In a steel gun cabinet, this piece frames the door opening on the hinge side and joins the outer wall to the inner liner. Sizes are from the cabinet's centre line (x), its outer front face (y) and its underside (z).
- Outer side wall: inner face at x = 247 mm. Bottom and top: inner faces at z = 3 and 1,497 mm.
- Door opening: edge at x = 200 mm, from z = 50 to 1,450 mm.
- Head and sill end at x = 175 mm; their rear faces are at y = 62 mm, and this piece must continue them.
- The liner's 1.5 mm side wall butts on the rear, at x = 211 mm.
- Parts of the door sweep a radius of 45 mm about x = 185, y = 12 mm, and must pass.
- Two door stops are welded to its front at x = 175 to 181 mm, at top and bottom; each takes about 1.4 kN.
- 2,000 a year, welded and coated with the body.

The sweep decides the shape. Door parts reach back to y = 57 mm, and they cross the line of the opening's edge, so a channel with a leg running forward at x = 200 mm would be hit. I keep the piece flat, 3 mm thick, between y = 59 and 62 mm, which leaves 2 mm.

It is a laser-cut strip of S235, 1,494 mm high. Along the opening it is 47 mm wide. At top and bottom it widens to 72 mm, with ears that fill the 25 mm between the opening's edge and the ends of head and sill. The ears also give the door stops something to be welded to. The inner corners have a 3 mm radius.

The liner lands 11 mm outside the opening's edge, so its weld is hidden from the front. With no bends, the piece needs no brake work.

The model, in FreeCAD:

```python
"""Hinge jamb. Closes the pocket in which parts of the door swing.

The origin is at x = 175, y = 62, z = 750 mm on the cabinet.
Here y runs up, and z runs from the rear face toward the cabinet's front.
"""

import FreeCAD as App
import Part
from FreeCAD import Vector

WIDTH = 500
HEIGHT = 1500
DOOR_R = 3
SKIN = 3
CLEAR_W = 400
CLEAR_H = 1400
SILL_L = 375
SILL_END = SILL_L - CLEAR_W / 2

opening_w = CLEAR_W - 2 * SILL_END
opening = Part.makeBox(
    opening_w, CLEAR_H, SKIN, Vector(-opening_w / 2, -CLEAR_H / 2, 0)
)
upright_edges = [e for e in opening.Edges if e.BoundBox.ZLength > SKIN / 2]
opening = opening.makeFillet(DOOR_R, upright_edges)

jamb_h = HEIGHT - 2 * SKIN
jamb = Part.makeBox(
    WIDTH / 2 - SKIN - SILL_END, jamb_h, SKIN, Vector(0, -jamb_h / 2, 0)
).cut(opening)

result = jamb
Part.show(result)
```
